Two lift-out baskets catch the dirt in a pool robot; design the rear one, which also serves at the front. Origin: robot centre at floor level, y rearward.

- Intake throat below: a rounded slot centred at y 77, 124.3 × 26.3 mm outside at z 30 and 122 × 24 mm at its top, z 34. Ribs at z 24 carry the basket, and a rim of that height round the throat closes on its floor.
- Opening above, through which it lifts: x ±105.5, y 44 to 125 at z 235; both ends and the outer side close in by 3° downward. For the lid's hinge the outer side is cut away over x ±37, out to y 142.
- The lid's rib closes down to an arch along x, radius 282, crest at z 215.5.
- The motor housing reaches y 51.5 at z 42.
- A silicone flap, 132 × 39 × 1.5 mm, shuts the intake. It has five 3 mm holes along one edge, at x 0, ±30 and ±45. A separate bar, 102 × 7.2 × 2 mm, clamps that edge with two 2.9 × 9.5 mm tapping screws at x ±30.
- Mesh: 0.5 mm woven PP, 150 microns.
- A separate grip bar, 14 mm wide and 10 mm high, spans the basket from z 190 up; its upper edges are rounded by 2.5 mm.

It holds 1.5 litres and is lifted with up to 3 kg of wet sand. All water must pass the mesh. Make 40,000 a year.

Water should leave through as much mesh as possible, so both long walls are frames of eight windows, 39 mm wide and 58 or 62 mm high. That opens about 375 cm². The frame is injection moulded in PP over two sheets of the PP mesh, which leaves no seam for dirt to pass and nothing to glue.

The walls are 2 mm and taper from 192 × 47 mm at the foot to about 201 × 72 mm at the rim, so the basket lifts freely and leaves its mould. Below the grip it holds 1.7 litres.

A funnel in the floor slips over the throat with 0.45 mm of play a side and flares at its mouth to find it. Its upper edge, at z 38, is the flap's seat. Beside it stand three pegs and two screw bosses, so that the flap can be replaced.

Round the rim a lip fills the opening to within 0.4 mm, to keep water from going round the mesh. Notches in the end walls take the grip bar, which is welded in.

Over the bar's rounded ends an open notch would let water go round the mesh, through a hole under the lip 14 mm wide and 1 to 3 mm high. A web 1.6 mm thick therefore closes each notch from outside, from z 188.5 up to the lip. It leaves the bar 0.3 mm of play at each end.

The 0.4 mm slit round the lip would let by sand that the 150 micron mesh stops, and a fin on the lip would meet no wall where the outer side is cut away for the hinge. So a soft fin stands up from the rim all round, 0.3 mm thick and 1 mm high, and the lid's rib, 0.4 mm above the rim, bends it over. It is moulded on in a TPE that bonds to PP.

The lid's rib runs along both ends and the outer side only, and sand could still pass on the inner side. The lid's designer is asked to carry the rib along that side too, 1.2 mm thick, with its middle at y 47 and down to the same arch. With that the ring is closed, and all water from the intake passes the mesh.

The part in build123d (millimetres):

```python
"""Filter basket. A frame with sixteen windows, moulded over its two meshes; its socket goes over an intake and is the seat of the flap."""

import math
from build123d import *

LEAST_DRAFT = 0.6
SHUT_OFF = 3  # draft of an opening, where steel shuts on steel
PILOT = {2.9: 2.3, 3.5: 2.8, 4.2: 3.4}  # cored holes for ISO 7049 screws in plastics
ROOF = (218.5, 285)
SPINE_HALF = 44
BAY_X, BAY_Y = 105.5, 125  # opening of a filter bay
REBATE = 3.0
SLOT_X = 60
SLOT_Y = (66, 88)
SOCKET_GAP = 2.6
SOCKET_LEAD = (1.5, 6)
BASKET_WALL, MESH_T, FOOT_CHAMFER = 2, 0.5, 1.5
BASKET_FOOT, BASKET_MOUTH = (96, 53, 100, 24), (101, 48, 123.5, 215)  # half length, inner y, outer y, z
FLAP_Z, FLAP_T, FLAP_PEGS, FLAP_PEG_Y, FLAP_HOLE = 38, 1.5, (-45, 0, 45), 60, 3
FLAP_SCREWS = (-30, 30)
FLAP_SQUEEZE = 0.2
BAR_Z = FLAP_Z + FLAP_T - FLAP_SQUEEZE
WINDOW_X, WINDOW_W, WINDOW_Z = (-67.5, -22.5, 22.5, 67.5), 39, ((46, 104), (110, 172))
GRIP_Y, GRIP_Z, GRIP_W = 84, (190, 200), 14
GRIP_PLAY, GRIP_WEB = 0.3, 1.5  # play at each end of the grip bar; web that closes its notch from outside
RIM_FIN = (101.8, 46.85, 120.45, 0.3, 1)  # half length, inner y, outer y, thickness, height over the rim


def tan(degrees):
    return math.tan(math.radians(degrees))


def peg(d, start, end, draft=0.0):
    """A round of diameter d at start that narrows toward end by the draft."""
    way = Vector(end) - Vector(start)
    plane = Plane(origin=start, z_dir=way)
    if not draft:
        return Solid.make_cylinder(d / 2, way.length, plane)
    return Solid.make_cone(d / 2, d / 2 - way.length * tan(draft), way.length, plane)


def cored(d, mouth, end):
    """A cored hole with draft, of diameter d half way down."""
    return peg(d + (Vector(end) - Vector(mouth)).length * tan(LEAST_DRAFT), mouth, end, LEAST_DRAFT)


def ruled(*outlines):
    return Solid.make_loft([o if isinstance(o, Wire) else Wire.make_polygon(o) for o in outlines], ruled=True)


def oblong(x0, x1, y0, y1, z, r=0):
    wire = Wire.make_polygon([(x0, y0, z), (x1, y0, z), (x1, y1, z), (x0, y1, z)])
    return Face(wire).fillet_2d(r, wire.vertices()).outer_wire() if r else wire


def block(x0, x1, y0, y1, z0, z1, draft=0.0, r=0):
    """A block with this plan at z0, whose sides lean in toward z1 by the draft."""
    d = abs(z1 - z0) * tan(draft)
    return ruled(oblong(x0, x1, y0, y1, z0, r), oblong(x0 + d, x1 - d, y0 + d, y1 - d, z1, r and r - d))


def across(profile, x0, x1):
    """A profile of (y, z) drawn out along x."""
    return Solid.extrude(Face(Wire.make_polygon([(x0, y, z) for y, z in profile])), (x1 - x0, 0, 0))


def arched(arch, under=0.0):
    """All that lies below an arch."""
    plane = Plane(origin=(-190, 0, arch[0] - arch[1]), x_dir=(0, 0, -1), z_dir=(1, 0, 0))
    return Solid.make_cylinder(arch[1] - under, 380, plane)


def beyond_spine(under):
    """All that lies outward of the bay's inner side, which has draft."""
    return across([(SPINE_HALF - under - 0.4, 255), (SPINE_HALF - under + 0.9, 150), (220, 150), (220, 255)], -180, 180)


def bay(z, play=0.0):
    """The opening of a filter bay down to a height, less a play."""
    return block(-BAY_X + play, BAY_X - play, 30, BAY_Y - play, 235, z, SHUT_OFF, 6 - play) & beyond_spine(-play)


def round_slot(out, z):
    """The outline of an intake slot, grown by a distance."""
    return oblong(-SLOT_X - out, SLOT_X + out, SLOT_Y[0] - out, SLOT_Y[1] + out, z, 1.7 + out)


def basket_plan(z):
    """Half length, inner y and outer y of a basket's outside at a height."""
    t = (z - BASKET_FOOT[3]) / (BASKET_MOUTH[3] - BASKET_FOOT[3])
    return [a + (b - a) * t for a, b in zip(BASKET_FOOT[:3], BASKET_MOUTH[:3])]


def basket_form(under):
    low, chamfer = BASKET_FOOT[3] + under, 0 if under else FOOT_CHAMFER
    levels = [(low, under + chamfer)] * bool(chamfer) + [(low + chamfer, under), (BASKET_MOUTH[3], under)]
    return ruled(*(oblong(-x + by, x - by, y0 + by, y1 - by, z, 5 - by) for z, by in levels for x, y0, y1 in [basket_plan(z)]))


def basket_socket(wall):
    """The funnel that goes over an intake's throat, grown by a wall."""
    (slope, high), floor = SOCKET_LEAD, BASKET_FOOT[3]
    return ruled(*(round_slot(SOCKET_GAP + wall + out, z) for out, z in ((slope, floor + wall / 4), (0, floor + high), (-0.1, FLAP_Z))))


def grip_notch(wall=0.0):
    """The room of the grip bar, grown by a wall."""
    half = basket_plan(GRIP_Z[0])[0] + GRIP_PLAY + wall
    return block(-half, half, GRIP_Y - GRIP_W / 2 - wall, GRIP_Y + GRIP_W / 2 + wall, GRIP_Z[0] - wall, 230, -SHUT_OFF)


def rim_fin():
    """A soft fin all round the rim, drawn as it stands before the lid's rib bends it over."""
    x, y0, y1, thick, high = RIM_FIN
    ring = block(-x, x, y0, y1, 180, 220, r=3.5) - block(thick - x, x - thick, y0 + thick, y1 - thick, 179, 221, r=3.5 - thick)
    return (ring & arched(ROOF, REBATE + 0.4 - high)) - arched(ROOF, REBATE + 0.9)


def mesh_places():
    """The two mesh panels of the basket at +y, flush with the inside of its long walls."""
    z, depth = (WINDOW_Z[0][0] + WINDOW_Z[-1][1]) / 2, BASKET_WALL
    (_, y0, y1), (_, v0, v1) = basket_plan(z), basket_plan(z + 1)
    return [Location(Plane(origin=(0, y0 + depth, z), x_dir=(1, 0, 0), z_dir=(0, -1, v0 - y0))), Location(Plane(origin=(0, y1 - depth, z), x_dir=(1, 0, 0), z_dir=(0, 1, y1 - v1)))]


MESH_SIZE = (2 * WINDOW_X[-1] + WINDOW_W + 8, WINDOW_Z[-1][1] - WINDOW_Z[0][0] + 8)


def make_filter_mesh():
    with BuildPart() as part:  # its weave is not drawn
        with BuildSketch():
            RectangleRounded(*MESH_SIZE, 3)
        extrude(amount=MESH_T)
    return part.part


floor, mesh = BASKET_FOOT[3], make_filter_mesh()
with BuildPart() as part:
    add(basket_form(0))
    add((bay(170, 0.4) & block(-BAY_X, BAY_X, SPINE_HALF - 1, BAY_Y + 5, 235, 170, SHUT_OFF, 5)) - arched(ROOF, REBATE + 2.6))  # a lip that fills the bay to within 0.4 mm
    add(grip_notch(GRIP_WEB))  # hollowed below, it leaves a web outside each notch
    add(arched(ROOF, REBATE + 0.4), mode=Mode.INTERSECT)
    add([basket_form(BASKET_WALL), grip_notch()], mode=Mode.SUBTRACT)
    add(basket_socket(BASKET_WALL))
    for x in FLAP_PEGS:
        add([block(x - 1.8, x + 1.8, FLAP_PEG_Y - 3, SLOT_Y[0] - SOCKET_GAP - 1, floor + 1, FLAP_Z, LEAST_DRAFT), peg(FLAP_HOLE + 0.2, (x, FLAP_PEG_Y, FLAP_Z), (x, FLAP_PEG_Y, BAR_Z))])
    add([peg(6, (x, FLAP_PEG_Y, FLAP_Z), (x, FLAP_PEG_Y, floor + 1), -LEAST_DRAFT) for x in FLAP_SCREWS])
    add([basket_socket(0), *(cored(PILOT[2.9], (x, FLAP_PEG_Y, FLAP_Z), (x, FLAP_PEG_Y, floor + BASKET_WALL)) for x in FLAP_SCREWS)], mode=Mode.SUBTRACT)
    with BuildSketch(Plane.XZ):
        for z0, z1 in WINDOW_Z:
            with Locations(*((x, (z0 + z1) / 2) for x in WINDOW_X)):
                RectangleRounded(WINDOW_W, z1 - z0, 3)
    extrude(amount=-130, mode=Mode.SUBTRACT)
    add([place * mesh for place in mesh_places()], mode=Mode.SUBTRACT)
    add(rim_fin())  # of TPE, moulded on the PP

result = part.part
```
